Design the abrasive body of a bench grinder wheel that sharpens tungsten carbide and can be dressed by the user. Guard and tool rest are set for 152.4 mm diameter and a 19.05 mm face. On the same axis it must slide freely on a plain 25.4 mm steel arbor that may run 40 °C warmer, or take an 18 mm long plastic reducer measuring 25.57 mm over its soft ribs, which should grip lightly. A card ring 82.55 mm across is glued to each side, and flanges clamp through these with 2,000 N and drive by friction, up to 2.5 N m. It is rated at 4,140 rpm, must survive 6,210 rpm, and may weigh 0.75 kg. At least 15 mm of radius must be usable. The yearly need is 50,000, and it is used dry.

Bursting governs the shape. Hoop tension peaks at the bore, so the bore is plain and round, with no keyway or step to start a crack. At 6,210 rpm and 2.0 g/cm³ it reaches about 4.0 MPa, against an assumed strength of 15 MPa that trial firings must confirm.

The material is green silicon carbide grain in a vitrified bond, with 35% pores. The grain cuts carbide, and the pores clear chips and hold the mass to 677 g.

The bore is 25.5 mm. That leaves 0.1 mm on the arbor, while 40 °C of warming takes up only 0.012 mm. The reducer's ribs are squeezed by 0.07 mm on the diameter.

The disc is pressed cold in a ring mould and fired, which suits one even thickness and straight walls. Firing can shift sizes by 1%, so faces, bore and rim are trued afterwards. Abrasive runs from rim to bore, which leaves 34.9 mm of radius outside the card, against the 15 mm needed.

The part in FreeCAD (millimetres):

```python
"""Wheel body. Abrasive disc with flat sides and a plain bore; the square rim does the grinding."""

import FreeCAD as App
import Part
from FreeCAD import Vector

INCH = 25.4
WHEEL_D = 6 * INCH
WHEEL_W = 0.75 * INCH
ARBOR_D = 1 * INCH  # the grinder's plain arbor, ANSI B7.1
BORE_PLAY = 0.1  # ANSI B7.1 has the bore over size, so that a warm arbor can't crack it
BORE_D = ARBOR_D + BORE_PLAY

body = Part.makeCylinder(WHEEL_D / 2, WHEEL_W)
bore = Part.makeCylinder(BORE_D / 2, WHEEL_W + 2, Vector(0, 0, -1))

result = body.cut(bore)
Part.show(result)
```
